We need a housing for one greased spur stage that drives a crane's vertical lead screw. Heights count from the seat below. The seat is 105 mm across. It has a spigot 70 mm across and 8 mm high on the screw's axis, and four M8 threads on an 88 mm circle, at 45 degrees to the line through both gears' axes. The wheel on that axis is 182.4 mm across and fills heights 34 to 54 mm; its hub's flange begins at 24 mm. A pinion, 39.6 mm across, hangs 108 mm to one side from a 14.5 kg motor on a flat steel lid, whose underside is at 60 mm. The lid has six M6 screws and two 6 mm dowels, 103.5 mm from the wheel's axis: screws at 20, 60 and 100 degrees to either side of the line away from the pinion, dowels at 80. The case resists 25 N m, 40 at peak. Forty a year.

The case is a deep trough round two unequal gears, with a stiff rim that holds their centre distance. Sand-cast iron gives that shape in one piece, and forty a year can carry a simple pattern. Walls are about 7.5 mm with 2 degrees of draft.

Inside, the wall clears the wheel by about 5 mm. The floor is thickened to 11 mm round the 70 mm bore, and only this pad and the rim are machined. With the floor at 11 mm, the M8 screw heads end at 19 mm, 5 mm under the hub's flange.

The rim is 17 mm deep and 13 mm wide round the wheel, so the lid's screws run down its middle. A rounded rib stands under each of them and carries the clamping force into the wall. Both dowel holes are in the rim. They fix the lid, and with it the motor and the gears' 108 mm centres.

CAD program (CadQuery, mm):

```python
"""Gear case. Its seat lies at z = 45, so z is 45 mm more than the height over the seat. The wheel's axis is z; the pinion lies toward -x."""

from math import cos, radians, sin, sqrt, tan
import cadquery as cq

PITCH = {4: 0.7, 5: 0.8, 6: 1.0, 8: 1.25, 10: 1.5, 12: 1.75, 16: 2.0, 20: 2.5}  # ISO coarse
CLEAR = {4: 4.5, 5: 5.5, 6: 6.6, 8: 9, 10: 11, 12: 14, 16: 18}  # ISO 273 medium up to M10; M12 and M16 are rounded up
DIAGONALS = (45, 135, 225, 315)

PEDESTAL_D = 105
PEDESTAL_TOP = 45
CASE_SPIGOT = (70, 8)
CASE_PCD = 88
MODULE = 1.5
PINION_TEETH = 24
WHEEL_TEETH = 120
GEAR_CENTRES = MODULE * (PINION_TEETH + WHEEL_TEETH) / 2
CASE_R, CASE_END_R, CASE_WALL, RIM_R, RIM_END_R, RIM_T = 104, 63, 7, 110, 80, 17
CASE_TOP, CASE_FLOOR, CASE_PAD, CASE_DRAFT, CASE_RIB_R = 105, 56, 2, 2, 9
LID_SCREW_R, LID_SCREW_ANGLES, LID_DOWEL, LID_DOWEL_ANGLES = 103.5, (20, 60, 100), (6, 20), (80, -80)


def circle_of(pcd, angles=DIAGONALS):
    return [(pcd / 2 * cos(radians(a)), pcd / 2 * sin(radians(a))) for a in angles]


LID_ANGLES = [s * a for a in LID_SCREW_ANGLES for s in (1, -1)]
LID_SCREWS = circle_of(2 * LID_SCREW_R, LID_ANGLES)
LID_DOWELS = circle_of(2 * LID_SCREW_R, LID_DOWEL_ANGLES)


def case_outline(z, wheel_r, motor_r):
    """The outline stretched round the wheel's circle and the motor's circle, at height z."""
    x = (motor_r - wheel_r) / GEAR_CENTRES
    y = sqrt(1 - x**2)
    return (
        cq.Workplane("XY", origin=(0, 0, z))
        .moveTo(wheel_r * x, -wheel_r * y)
        .threePointArc((wheel_r, 0), (wheel_r * x, wheel_r * y))
        .lineTo(-GEAR_CENTRES + motor_r * x, motor_r * y)
        .threePointArc((-GEAR_CENTRES - motor_r, 0), (-GEAR_CENTRES + motor_r * x, -motor_r * y))
        .close()
    )


def case_pad(z, face):
    """The raised middle of the floor, from the floor at z to its finished face."""
    foot = PEDESTAL_D / 2 + 1 + CASE_PAD
    return (
        cq.Workplane("XZ")
        .polyline([(0, z), (foot, z), (foot - CASE_PAD, face), (0, face)])
        .close()
        .revolve(360, (0, 0), (0, 1))
    )


def gear_case_body():
    """The outside of the iron casting."""
    under, rim_under = PEDESTAL_TOP + CASE_PAD, CASE_TOP - RIM_T
    body = (
        case_outline(rim_under, CASE_R, CASE_END_R)
        .extrude(under - rim_under, taper=CASE_DRAFT)
        .faces("<Z")
        .edges()
        .fillet(6)
    )
    body = body.union(case_outline(CASE_TOP, RIM_R, RIM_END_R).extrude(-RIM_T, taper=CASE_DRAFT))
    ledge = body.faces("|Z").filter(lambda f: abs(f.Center().z - rim_under) < 0.1).val()
    body = body.newObject(ledge.innerWires()[0].Edges()).fillet(3)

    rib = cq.Solid.makeCone(
        CASE_RIB_R - (rim_under - under) * tan(radians(CASE_DRAFT)), CASE_RIB_R, rim_under + 1 - under
    )
    ribs = (
        cq.Workplane("XY", origin=(0, 0, under))
        .pushPoints(circle_of(2 * (RIM_R - 1 - CASE_RIB_R), LID_ANGLES))
        .eachpoint(lambda loc: rib.moved(loc), True)
    )
    return body.union(ribs).union(case_pad(under, PEDESTAL_TOP))


def gear_case_room():
    floor = CASE_FLOOR - CASE_PAD
    return (
        case_outline(CASE_TOP, CASE_R - CASE_WALL, CASE_END_R - CASE_WALL)
        .extrude(floor - CASE_TOP, taper=CASE_DRAFT)
        .faces("<Z")
        .edges()
        .fillet(3)
        .cut(case_pad(floor, CASE_FLOOR))
    )


def make_gear_case():
    return (
        gear_case_body()
        .cut(gear_case_room())
        .faces(">Z")
        .workplane(origin=(0, 0, CASE_TOP))
        .hole(CASE_SPIGOT[0])
        .pushPoints(circle_of(CASE_PCD))
        .hole(CLEAR[8])
        # Blind threads, drilled three pitches deeper.
        .pushPoints(LID_SCREWS)
        .hole(6, 10)
        .pushPoints(LID_SCREWS)
        .hole(6 - PITCH[6], 10 + 3 * PITCH[6])
        .pushPoints(LID_DOWELS)
        .hole(LID_DOWEL[0], 12)
    )


result = make_gear_case()
```
